Rolls of adhesive film hang on a fixed spindle at the front of a taping machine and are changed from the front. The spindle doesn't turn. The roll's hub, bore 12.2 mm, turns on it.

Zero is the front face of the holding arm. The arm is 12 mm thick and has a seat 12 mm in diameter and 8 mm deep, with a 6.6 mm hole on through it for an M6 x 16 screw from behind. The film's middle line is 28 mm in front of zero. Behind the hub sits a felt brake, whose steel disc must slide along the spindle but not turn. In front, a collar with a 12 mm bore and an M6 hand screw holds the roll. The collar's front end is 58 mm from zero.

Roll and hub weigh up to 0.5 kg. Allow for 50 N from a hand anywhere on the spindle. 150 a year.

It is a plain cantilever that hubs must slide over, so I turn it from C45 bar and nickel-plate it against rust and wear. The diameter is 11.95 mm, an easy fit in the arm's seat, the hub and the collar.

One flat runs the whole length, 5 mm from the axis. It keeps the brake disc from turning while the disc follows the wearing felt. It also gives the collar's screw a place to bear, so no burr is raised on the round surface that the hub slides over.

The spindle enters the seat by 8 mm, and an M6 thread 18 mm deep takes the screw from behind. It stands out 108 mm, well past the collar. With 50 N at the tip, the section at the arm, weakened by thread and flat, sees 5,400 / 142 = 38 MPa. The film roll itself hardly loads it. Both ends are chamfered by 0.8 mm, so hubs start easily.

CAD program (build123d, mm):

```python
"""Film spindle."""

import math
from build123d import *

UP = (0, 0, 1)
RIGHT = (1, 0, 0)
CUT = Mode.SUBTRACT
PIPE = 9.73
PITCH = {3: 0.5, 4: 0.7, 5: 0.8, 6: 1, 8: 1.25, 12: 1.75, PIPE: 0.907}
TAP_DRILL = {3: 2.5, 4: 3.3, 5: 4.2, 6: 5, 8: 6.8, 12: 10.2, PIPE: 8.8}
DRILL_POINT = 118
RUN_OUT = 3  # pitches of core hole under a blind thread
SLIP = 0.05
SPINDLE_D = 12
SPINDLE_SEAT = 8
SPINDLE_R, SPINDLE_FLAT = (SPINDLE_D - SLIP) / 2, 5  # the flat keys the brake disc and seats the lock screw
HEAD_Y = 16
HEAD_T = 12
HEAD_BACK = HEAD_Y + HEAD_T
FILM_TIP = -80


def at(point, way=UP, spin=0):
    """A place whose z points along way; where way is level, its y points up."""
    across = RIGHT if abs(way[2]) > 0.999 else Vector(UP).cross(Vector(way))
    return Location(Plane(point, across, way)) * Rot(0, 0, spin)


def about(size, middle=0):
    return (middle - size / 2, middle + size / 2)


def block(xs, ys, zs, mode=Mode.ADD):
    """A box between the given faces."""
    with Locations((sum(xs) / 2, sum(ys) / 2, sum(zs) / 2)):
        Box(*(abs(b - a) for a, b in (xs, ys, zs)), mode=mode)


def bosses(d, points, way, length, mode=Mode.ADD):
    with Locations(*[at(p, way) for p in points]):
        Cylinder(d / 2, length, align=(Align.CENTER, Align.CENTER, Align.MIN), mode=mode)


def holes(d, points, way, depth):
    """Drilled, reamed or, at a thread's major diameter, tapped holes."""
    bosses(d, points, way, depth, CUT)


def cones(d, end_d, points, way, depth):
    with Locations(*[at(p, way) for p in points]):
        Cone(d / 2, end_d / 2, depth, align=(Align.CENTER, Align.CENTER, Align.MIN), mode=CUT)


def drill_point(d):
    return d / 2 / math.tan(math.radians(DRILL_POINT / 2))


def drilled(d, points, way, depth):
    """Blind holes that end in the drill's point."""
    holes(d, points, way, depth)
    cones(d, 0, [Vector(p) + Vector(way) * depth for p in points], way, drill_point(d))


def tapped(m, points, way, depth):
    """Blind threads, with the core hole running on under them."""
    holes(m, points, way, depth)
    drilled(TAP_DRILL[m], points, way, depth + RUN_OUT * PITCH[m])


def turned(start, *steps, bore=0, edge=0, lead=0):
    """A stepped round body along z from start; each step is (diameter, z of its end). edge chamfers both ends, lead both mouths of the bore."""
    outline, z = [(bore / 2 + lead, start)], start
    for d, end in steps:
        outline += [(d / 2, z), (d / 2, end)]
        z = end
    if edge:
        first, last = steps[0][0] / 2, steps[-1][0] / 2
        outline[1:2] = [(first - edge, start), (first, start + edge)]
        outline[-1:] = [(last, z - edge), (last - edge, z)]
    with BuildSketch(Plane.XZ, mode=Mode.PRIVATE) as section:
        Polygon(*outline, (bore / 2 + lead, z), *([(bore / 2, z - lead), (bore / 2, start + lead)] if lead else []), align=None)
    revolve(section.sketch, Axis.Z)


length = HEAD_BACK - FILM_TIP

with BuildPart() as rod:
    turned(-SPINDLE_SEAT, (2 * SPINDLE_R, length), edge=0.8)
    tapped(6, [(0, 0, -SPINDLE_SEAT)], UP, 18)
    block((SPINDLE_FLAT, SPINDLE_D), about(SPINDLE_D), (-SPINDLE_SEAT, length), CUT)

result = rod.part
```
